- Keeps a small ball bearing in its seat inside a robot's hand, in a greased gear room.
- Datums: the shaft's axis, and the aluminium face that the bearing lies flush with.
- Bearing: 8 x 19 x 6 mm. Only the rim of its outer ring may be touched, not the shields.
- A gear's hub, 15 mm in diameter, turns on the same axis and ends 1 mm short of the face. The gear's teeth start 7 mm from the face.
- A second hub, also 15 mm, turns 22 mm to one side and ends at the same depth.
- The room is a round bore of 70 mm, centred on the second hub.
- Load: about 15 N along the shaft, out of the seat.
- 80 a year.

Fifteen newtons is little; the room decides the shape. A flat plate of 2 mm S235 is stiff enough and leaves 5 mm to the gear's teeth, of which the M3 screw heads take 3 mm.

The first hub reaches into the plate's thickness, so the hole must pass it and still hold the bearing. At 16.5 mm it clears the hub by 0.75 mm all round and covers 1.25 mm of the outer ring.

On the second hub's side the plate ends in a straight edge 12 mm from the axis, 2.5 mm short of that hub. On the other side its corners are cut off to follow the 70 mm bore. The two M3 screws stand 17 mm to either side, where the metal beside the bearing is free.

The blank is laser cut, tumbled so that no burr gets into the gears, and zinc plated.

The part in build123d (millimetres):

```python
"""Bearing retainer. The shaft's axis is z; the side at z = 2 lies on the aluminium face, the gears are below, and the second hub is at y = 22."""

from collections import namedtuple
from build123d import *

GREASE_PORT = 9.73  # Rp 1/8
RETAINER_T = 2
RETAINER_SCREWS = [(-17, 5), (17, 5)]
Thread = namedtuple("Thread", "pitch clear head key")
THREADS = {3: Thread(0.5, 3.4, 5.5, 2.5), 4: Thread(0.7, 4.5, 7, 3), 5: Thread(0.8, 5.5, 8.5, 4), 6: Thread(1, 6.6, 10, 5),
           8: Thread(1.25, 9, 13, 6), 10: Thread(1.5, 11, 16, 8), 16: Thread(2, 17.5, 24, 14), 20: Thread(2.5, 22, 30, 17),
           26: Thread(1.5, 0, 0, 0), 33: Thread(1.5, 0, 0, 0), GREASE_PORT: Thread(0.907, 0, 0, 5)}
ADD, CUT = Mode.ADD, Mode.SUBTRACT
ORIGIN = [(0, 0)]


def spots(face, at, points=ORIGIN):
    """Places on the face that looks along "+X" ... "-Z" at that coordinate; points give the two other coordinates."""
    k = "XYZ".index(face[1])
    normal = [int(face[0] + "1") * (i == k) for i in range(3)]
    return [Plane((*p[:k], at, *p[k:]), x_dir=(0, 1, 0) if k == 0 else (1, 0, 0), z_dir=normal).location for p in points]


def raised(places, by):
    return [p * Pos(0, 0, by) for p in places]


def boss(places, d, height, top=None, mode=ADD):
    with Locations(*places):
        if top:
            Cone(d / 2, top / 2, height, align=(Align.CENTER, Align.CENTER, Align.MIN), mode=mode)
        else:
            Cylinder(d / 2, height, align=(Align.CENTER, Align.CENTER, Align.MIN), mode=mode)


def holes(places, d, depth):
    boss(raised(places, -depth), d, depth, mode=CUT)


def clearance(places, m, depth):
    holes(places, THREADS[m].clear, depth)


def outline(points):
    """A face from corners (u, v) or (u, v, radius)."""
    face = Face(Wire.make_polygon([p[:2] for p in points]))
    if face.normal_at().Z < 0:
        face = Face(Wire.make_polygon([p[:2] for p in points[::-1]]))
    for p in points:
        if len(p) > 2 and p[2] > 0:
            face = face.fillet_2d(p[2], [face.vertices().sort_by_distance((*p[:2], 0))[0]])
    return face


def prism(axis, points, start, end, mode=ADD):
    """An outline in the two other coordinates, extruded along the axis."""
    plane = {"X": Plane.YZ.offset(start), "Y": Plane.XZ.offset(-end), "Z": Plane.XY.offset(start)}[axis]
    extrude(plane * outline(points), end - start, dir=plane.z_dir, mode=mode)


with BuildPart() as plate:  # holds the bearing in its seat against the load along the shaft
    prism("Z", [(-23, 12, 3), (-23, 0, 3), (-7, -11.5, 3), (7, -11.5, 3), (23, 0, 3), (23, 12, 3)], 0, RETAINER_T)
    holes(spots("+Z", RETAINER_T), 16.5, RETAINER_T)
    clearance(spots("+Z", RETAINER_T, RETAINER_SCREWS), 3, RETAINER_T)

result = plate.part
```
